The battery door at the back of a robot is a thin formed plastic panel. Its foot has to be held to the steel floor by something that does not show from outside. y is ahead of the wheel axle, z above ground.

- Door: ASA, 3 mm thick, 260 mm wide. Its inner face is upright and curved in plan with a radius of 491 mm, nearest the rear at y = -332. Across the middle its lower edge is at z = 66.
- Floor plate: underside at z = 100, rear edge at y = -312, with M5 threads at x = ±70, y = -299.
- The door drops 13 mm and then comes away astern; its top hooks in separately.
- Load: 75 N outward at the foot.
- Rain, spray and sun-warmed plastic.
- It is opened whenever the battery is changed.
- 24 a year.

The door must come away downward, so it is screwed up against the floor's underside from below. This rail is bonded inside the door and reaches forward with two lugs.

The strip follows the door's curve with 0.15 mm for adhesive. It is 6 mm thick, 200 mm long, and runs from z = 72 to 100, level with the floor's underside. That gives about 5,600 mm² of bond. At 75 N it carries hardly 0.013 MPa, and the strip also stiffens the thin lower edge. It ends 6 mm above that edge, so it stays out of sight.

The lugs are 24 mm wide and 8 mm thick, with their tops level with the strip, flat against the steel. Their 5.5 mm holes match the threads at x = ±70.

A curved strip with lugs, 24 times a year, suits sintered PA12: no tool, and the curve costs nothing.

The model, in CadQuery:

```python
"""Door rail. Its lugs are screwed up against the floor."""

import cadquery as cq

WALL = 3  # thermoformed ASA, after drawing
BOND = 0.15  # glue line
SKIRT_BACK = -331
SKIRT_CREASE = (194, -291)
PANEL_H = 4  # the battery door, raised on the skirt
RAIL_T = 6
LUG_T = 8
LUG_W = 24
CLEAR = {3: 3.4, 4: 4.5, 5: 5.5, 6: 6.6, 8: 9}  # clearance holes
CASTOR_H = 100
DOOR_FOOT = (70, -299)
BEHIND = WALL + BOND
SINK = 0.9973  # actual depth under the skin for each nominal millimetre

RAIL_L = 200
RAIL_H = 28
Y_MIN, Y_MAX = -400, -280

# the door follows the skirt's arc
x, y = SKIRT_CREASE
skirt_r = (x**2 + (y - SKIRT_BACK) ** 2) / 2 / (y - SKIRT_BACK)
axis_y = SKIRT_BACK + skirt_r
door_r = skirt_r + PANEL_H


def door_body(depth):
    """What lies that far under the door's skin, at the height of the rail."""
    return (
        cq.Workplane("XY", origin=(0, axis_y, CASTOR_H - RAIL_H - 10))
        .circle(door_r - depth * SINK)
        .extrude(RAIL_H + 20)
    )


feet = [DOOR_FOOT, (-DOOR_FOOT[0], DOOR_FOOT[1])]

# two fixing lugs that run from the door's wall to just past their screws
lugs = (
    cq.Workplane("XY", origin=(0, 0, CASTOR_H - LUG_T))
    .pushPoints([(foot[0], Y_MIN) for foot in feet])
    .box(LUG_W, DOOR_FOOT[1] + 10 - Y_MIN, LUG_T, centered=(True, False, False))
)

# a strip that follows the inside of the door, with the lugs on it
result = (
    cq.Workplane("XY", origin=(0, Y_MIN, CASTOR_H - RAIL_H))
    .box(RAIL_L, Y_MAX - Y_MIN, RAIL_H, centered=(True, False, False))
    .cut(door_body(BEHIND + RAIL_T))
    .union(lugs)
    .intersect(door_body(BEHIND))
    .copyWorkplane(cq.Workplane("XY", origin=(0, 0, CASTOR_H)))
    .pushPoints(feet)
    .hole(CLEAR[5])
)
```
